The folding antenna of a toy tank needs a base that joins it to the deck and lets its lead through.

All sizes are from the middle of the fold's pin axis, which lies across the toy.

- The deck's seat is 5.7 mm below. Its socket is 5.8 mm across and 6.5 mm deep, with a flat 2.5 mm ahead of its axis.
- The mast brings two ears of radius 4.1 mm, 5.07 mm apart at the pin. The gap between them ends 3.5 mm above the pin. The ears are of TPU, and their eyes for the pins are 1.92 mm across.
- A 2 mm pin enters from each side, to 0.7 mm from the middle, with a 0.3 mm chamfer at its point. Its head seats on the ear 3.8 mm from the middle. Both stay fixed in this part.
- A 1.13 mm lead runs down the middle. It already has a 3.9 mm sleeve above and a 2.7 mm plug below.
- The mast folds 92° forward and 93° back, and must stay where it is put.
- Pull along the mast: 20 N.
- Yearly need: 100,000.

With a sleeve and a plug already on the lead, it cannot be threaded through a hole. The foot is therefore slotted: the lead is laid in from behind. The 1.25 mm slot splits the whole tongue fore and aft, so the lead can bend with the mast.

The tongue is 5.2 mm wide at its root and 5.11 mm at the pin, slightly more than the gap between the ears. That squeeze gives friction that holds the mast, but it is only 0.04 mm, which the moulding tolerance can take up. The ears' eyes, 0.08 mm tight on the fixed pins, add friction that does not depend on it. Bores of 1.98 mm grip the pins. Each half of the tongue is about 1.9 mm thick and, less its lead-in and the pin's chamfer, bears over 1.3 mm, so 10 N a side presses with 10 / (2 × 1.3) = 3.8 MPa on average. But the ear pulls on the pin midway between tongue and head, 1.5 mm outside the middle of that length, and this lever raises the pressure at the outer end to 3.8 × (1 + 6 × 1.5 / 1.3) = 30 MPa. ABS yields at about 40 MPa, so the bores hold, with a third to spare.

Below, an 8.4 mm collar rests on the deck, and a 5.6 mm spigot with a flat sets the fold's direction. It is moulded in ABS and glued in. A slide on each side forms the pin bores.

The model, in OpenSCAD:

```openscad
// Mast foot. Its origin is the middle of the knuckle.

$fn = 96;

FINE_DRAFT = 0.6;
LEAD_IN = 0.3;  // at the mouth of each bore and the point of each pin
AXLE_PRESS_BORE = 1.98;
MAST_PIN_Z = 51.5;
MAST_D = 8.4;
MAST_SEAT_Z = 45.8;
FOOT_SPIGOT_D = 5.6;
TONGUE_W = 5.2;
COAX_SLOT = 1.25;
FOOT_FLAT = 2.4;

seat = MAST_SEAT_Z - MAST_PIN_Z;
r = MAST_D / 2;
foot_top = -4.4;  // where the tongue stands on the flange
eps = 0.01;

// How far a drafted side leans over a height h
function lean(h) = h * tan(FINE_DRAFT);

// Outlines in (y, z), extruded along x
module side(length) {
    rotate([90, 0, 90]) linear_extrude(length, center = true) children();
}

// Outlines in (x, z), extruded along y
module front(length) {
    rotate([90, 0, 0]) linear_extrude(length, center = true) children();
}

// The lead-in of a hole of diameter d that begins at the origin and runs along +z
module mouth(d, lead = LEAD_IN) {
    cylinder(h = lead + 0.1, r1 = d / 2 + lead, r2 = d / 2 - 0.1);
}

module spigot() {
    difference() {
        rotate_extrude()
            polygon([
                [0, seat - 5],
                [FOOT_SPIGOT_D / 2 - 0.4, seat - 5],
                [FOOT_SPIGOT_D / 2 - 0.02, seat - 4.5],
                [FOOT_SPIGOT_D / 2 + 0.03, seat],
                [FOOT_SPIGOT_D / 2 + 0.03, seat + eps],
                [0, seat + eps]
            ]);
        // clocks it in the deck
        side(2 * r)
            polygon([
                [-r - 1, seat - 5 - eps],
                [-FOOT_FLAT + lean(5 + eps), seat - 5 - eps],
                [-FOOT_FLAT - lean(2 * eps), seat + 2 * eps],
                [-r - 1, seat + 2 * eps]
            ]);
    }
}

module tongue() {
    h = 4 - foot_top + eps;
    difference() {
        intersection() {
            side(TONGUE_W + 1) {
                circle(3.3);
                translate([-r, foot_top - eps]) square([2 * r, -foot_top + eps]);
            }
            // drafted on all four sides
            translate([0, 0, foot_top - eps])
                linear_extrude(h, scale = [1 - 2 * lean(h) / TONGUE_W, 1 - 2 * lean(h) / 6.6])
                    square([TONGUE_W, 6.6], center = true);
        }
        // the coaxial lead passes between the two cheeks
        front(9)
            polygon([
                [-COAX_SLOT / 2 + lean(2 * eps), foot_top - 2 * eps],
                [COAX_SLOT / 2 - lean(2 * eps), foot_top - 2 * eps],
                [COAX_SLOT / 2 + lean(4 - foot_top), 4],
                [-COAX_SLOT / 2 - lean(4 - foot_top), 4]
            ]);
    }
}

// Way for the coaxial lead, which is laid in from behind
module coax_way() {
    translate([0, 0, seat - 5 - eps])
        cylinder(h = 5 + eps, r1 = 1.4 + lean(eps), r2 = 1.4 - lean(5));
    // through the spigot
    translate([0, 2.5, 0])
        front(5)
            polygon([
                [-COAX_SLOT / 2 - lean(5 + eps), seat - 5 - eps],
                [COAX_SLOT / 2 + lean(5 + eps), seat - 5 - eps],
                [COAX_SLOT / 2, seat],
                [-COAX_SLOT / 2, seat]
            ]);
    // through the flange
    translate([-COAX_SLOT / 2, -1.2, seat - eps])
        cube([COAX_SLOT, 6.2, foot_top - seat + 2 * eps]);
}

module axle_bore() {
    rotate([0, 90, 0]) cylinder(h = 2 * r, d = AXLE_PRESS_BORE, center = true);
    for (k = [0, 1])
        mirror([k, 0, 0])
            translate([TONGUE_W / 2, 0, 0])
                rotate([0, -90, 0]) mouth(AXLE_PRESS_BORE);
}

difference() {
    union() {
        spigot();
        translate([0, 0, seat]) cylinder(h = foot_top - seat, r = r);
        tongue();
    }
    coax_way();
    axle_bore();
}
```
